This part is the lower end of a DC motor. It holds four brush holders round the commutator, and the lower bearing. Heights are from its lower face; the motor tube begins 40 mm up.

- Tube end: Ø64.9, reaching 3 mm down into this part; a Ø2 pin 31.3 mm left of the axis aligns it.
- Bearing 22 mm outside, 4.7 mm deep in the lower face, with 0.6 mm of float.
- Commutator Ø24 from 11 to 29; winding Ø44 from 38 upward.
- Brush holders: radial, at 17 mm height, 45° off front and sides. Body Ø14.9, nose Ø12.9, step at radius 27, top rib 1.9 mm wide, reaching 7.2 mm from its axis.
- Two M4 x 110 tie screws, 28.5 mm in front and behind, end at 128 mm; a spring washer 0.9 mm thick lies under each head.
- Cable gland M16 x 1.5 on the right, at 17 mm.
- Brake plate below: four M3 on Ø31, at front, rear, left and right.
- 400 needed yearly.

The brushes must stand square to the commutator, so their holders need a deep seat. I keep the room round the commutator to Ø39, which leaves a wall 15.5 mm thick in the Ø70 body. Above 26 mm the room widens to Ø49 for the winding.

That shape calls for a core: sand-cast A356, turned from both ends, then drilled from the sides. Each holder's hole steps from Ø15 to Ø13 at radius 27, which stops the holder, and a broached keyway 2 mm wide keeps its brush upright.

The tie screws' length puts their heads 18 mm up, inside the body. V-shaped pockets at front and rear, open to the outside, make room for heads and key. The gland has a flat spot face and 6.5 mm of thread between two brushes.

The part in CadQuery (millimetres):

```python
"""Brush housing, from its lower face. Names ending in _Z are heights in the whole motor, where that face lies at 51."""

import math
import cadquery as cq

DRAFT = 1.2
STOCK = 1.5
LEAD_IN = 0.5
CLEARANCE = {3: 3.4, 4: 4.5, 5: 5.5}
DRILL_POINT = 118
B6900 = (10, 22, 6)
WAVE_22 = (21.6, 17.8, 0.3, 1.2)  # outside, inside, sheet, working height; 2.06 high when free
TUBE_PIN = (2, 10)
BRUSH_BASE_Z = 51
BRUSH_Z = 68
TUBE_Z = (91, 162)
END_HOUSING_D = 70
TUBE_END_D = 65
TUBE_END_L = 3
TUBE_PIN_X = -31.3
TUBE_PIN_DEPTH = 7.5
WINDING_ROOM_D = 49
TIE_R, TIE_SEAT_Z, TIE_PAD_D, POCKET_TOP_Z, POCKET_APEX, POCKET_R = 28.5, 70, 8, 71, 21.5, 3
BRUSH_STEP_Z, BRUSH_BASE_D = 59, 68.4
BRUSH_FLOOR_Z, BRUSH_ROOM_D, BRUSH_ROOM_Z = 60, 39, 77
BRUSH_ANGLES = (45, 135, 225, 315)
GLAND_X = 33
GLAND_THREAD = 16
GLAND_PITCH = 1.5
GLAND_TAP = 6.5
GLAND_SPOT = 21
GLAND_WAY = 10
SLEEVE_D = 15
SLEEVE_NOSE_D, SLEEVE_STOP_R, SLEEVE_KEYWAY = 13, 27, (2, 7.3)  # the sleeve stops on the step of its hole, and a rib in this keyway keeps the brush upright
PLATE_RECESS = 2.5
PLATE_SCREW_R = 15.5
LOW_BEARING_Z = BRUSH_BASE_Z - PLATE_RECESS + WAVE_22[3]  # its outer ring floats, and centres the brake plate
LOW_LIP_D, LOW_FLOAT = 19, 0.6


def polar(r, angle):
    return r * math.cos(math.radians(angle)), r * math.sin(math.radians(angle))


def turned(points):
    """A turned piece, from its half section (radius, z)."""
    return cq.Workplane("XZ").polyline(points).close().revolve(360, (0, 0, 0), (0, 1, 0))


def point_length(d, angle=DRILL_POINT):
    return d / 2 / math.tan(math.radians(angle / 2))


def drilled(d, depth):
    """A blind hole from z = 0 downward, with the drill's point."""
    return turned([(0, 0), (d / 2, 0), (d / 2, -depth), (0, -depth - point_length(d))])


def radial(r, angle, z=BRUSH_Z):
    """The place of a piece whose own z axis points away from the motor's axis."""
    return cq.Location(cq.Plane((*polar(r, angle), z), (*polar(1, angle + 90), 0), (*polar(1, angle), 0)))


BH_H, BH_AXIS, BH_FLOOR, BH_POCKET, BH_PAD = (z - BRUSH_BASE_Z for z in (TUBE_Z[0], BRUSH_Z, BRUSH_FLOOR_Z, POCKET_TOP_Z, TIE_SEAT_Z))
BH_SEAT = LOW_BEARING_Z + B6900[2] + LOW_FLOAT - BRUSH_BASE_Z
PLATE_SCREWS = [polar(PLATE_SCREW_R, a) for a in range(0, 360, 90)]
TIES = [(0, -TIE_R), (0, TIE_R)]
GLAND_DRILL = GLAND_TAP + 2 * GLAND_PITCH


def brush_room():
    """The room round the commutator and the end of the winding, formed by a core."""
    top, shelf, wide, narrow = BH_H + STOCK, BRUSH_ROOM_Z - BRUSH_BASE_Z, WINDING_ROOM_D / 2, BRUSH_ROOM_D / 2
    corners = ((wide - 0.3, shelf), (narrow - 0.3, BH_FLOOR))
    return (
        turned([(0, BH_FLOOR), (narrow - 0.3, BH_FLOOR), (narrow + 0.3, shelf), (wide - 0.3, shelf), (wide + 0.3, top), (wide - 0.3, top + 1), (0, top + 1)])
        .edges("%CIRCLE")
        .filter(lambda e: any(math.dist((e.radius(), e.Center().z), corner) < 0.01 for corner in corners))
        .fillet(2)
    )


def brush_housing_casting():
    top, step, r = BH_H + STOCK, BRUSH_STEP_Z - BRUSH_BASE_Z, END_HOUSING_D / 2
    casting = turned([(0, -STOCK), (BRUSH_BASE_D / 2 - 0.2, -STOCK), (BRUSH_BASE_D / 2, step), (r - 0.3, step + 0.5), (r + 0.4, top), (0, top)])
    casting = casting.cut(brush_room())

    # square V pockets for the tie screws' heads
    square = cq.Sketch().rect(r, r, angle=45).vertices().fillet(POCKET_R)
    centre = POCKET_APEX + r / math.sqrt(2)
    for y in (-centre, centre):
        pocket = (
            cq.Workplane("YX", origin=(0, y, BH_POCKET))
            .placeSketch(square)
            .extrude(BH_POCKET + 2 * STOCK, taper=-DRAFT)
        )
        casting = casting.cut(pocket)

    pad_h = BH_POCKET - BH_PAD + 1
    for x, y in TIES:
        casting = casting.union(
            cq.Workplane(obj=cq.Solid.makeCone(TIE_PAD_D / 2 - 0.1, TIE_PAD_D / 2, pad_h, cq.Vector(x, y, BH_POCKET - pad_h)))
        )
    return casting


c, far, bore, register = LEAD_IN, END_HOUSING_D, B6900[1] / 2, TUBE_END_D / 2
core_r = (GLAND_THREAD - GLAND_PITCH) / 2

housing = brush_housing_casting().intersect(
    turned([(bore + c, 0), (far, 0), (far, BH_H), (register, BH_H), (register, BH_H - TUBE_END_L), (LOW_LIP_D / 2, BH_H - TUBE_END_L), (LOW_LIP_D / 2, BH_SEAT), (bore, BH_SEAT), (bore, c)])
)

ties = cq.Workplane("XY", origin=(0, 0, BH_PAD)).pushPoints(TIES)
housing = housing.cut(ties.circle(CLEARANCE[4] / 2).extrude(BH_H))
housing = housing.cut(ties.circle(TIE_PAD_D / 2).extrude(-2))

housing = housing.cut(cq.Workplane("XY").pushPoints(PLATE_SCREWS).circle(1.5).extrude(BH_FLOOR + 1))  # M3, through

housing = housing.cut(drilled(TUBE_PIN[0], TUBE_PIN_DEPTH).translate((TUBE_PIN_X, 0, BH_H - TUBE_END_L)))

sleeve = (
    drilled(SLEEVE_D, far / 2 + 1 - SLEEVE_STOP_R)
    .union(cq.Workplane("XY").circle(SLEEVE_NOSE_D / 2).extrude(-(far / 2 - bore)))
    .union(cq.Workplane("XY").center(0, SLEEVE_KEYWAY[1] / 2).rect(*SLEEVE_KEYWAY).extrude(-(far / 2 - bore)))
)
for a in BRUSH_ANGLES:
    housing = housing.cut(cq.Workplane(obj=sleeve.val().moved(radial(far / 2 + 1, a, BH_AXIS))))

point = GLAND_X - GLAND_DRILL - point_length(2 * core_r - GLAND_WAY)
gland = (
    cq.Workplane("XY", origin=(0, 0, BH_AXIS))
    .polyline([(far, 0), (far, GLAND_SPOT / 2), (GLAND_X, GLAND_SPOT / 2), (GLAND_X, GLAND_THREAD / 2), (GLAND_X - GLAND_TAP, GLAND_THREAD / 2), (GLAND_X - GLAND_TAP, core_r), (GLAND_X - GLAND_DRILL, core_r),
               (point, GLAND_WAY / 2), (bore, GLAND_WAY / 2), (bore, 0)])
    .close()
    .revolve(360, (0, 0, 0), (1, 0, 0))
)
housing = housing.cut(gland)  # M16 x 1.5 for the gland

result = housing
```
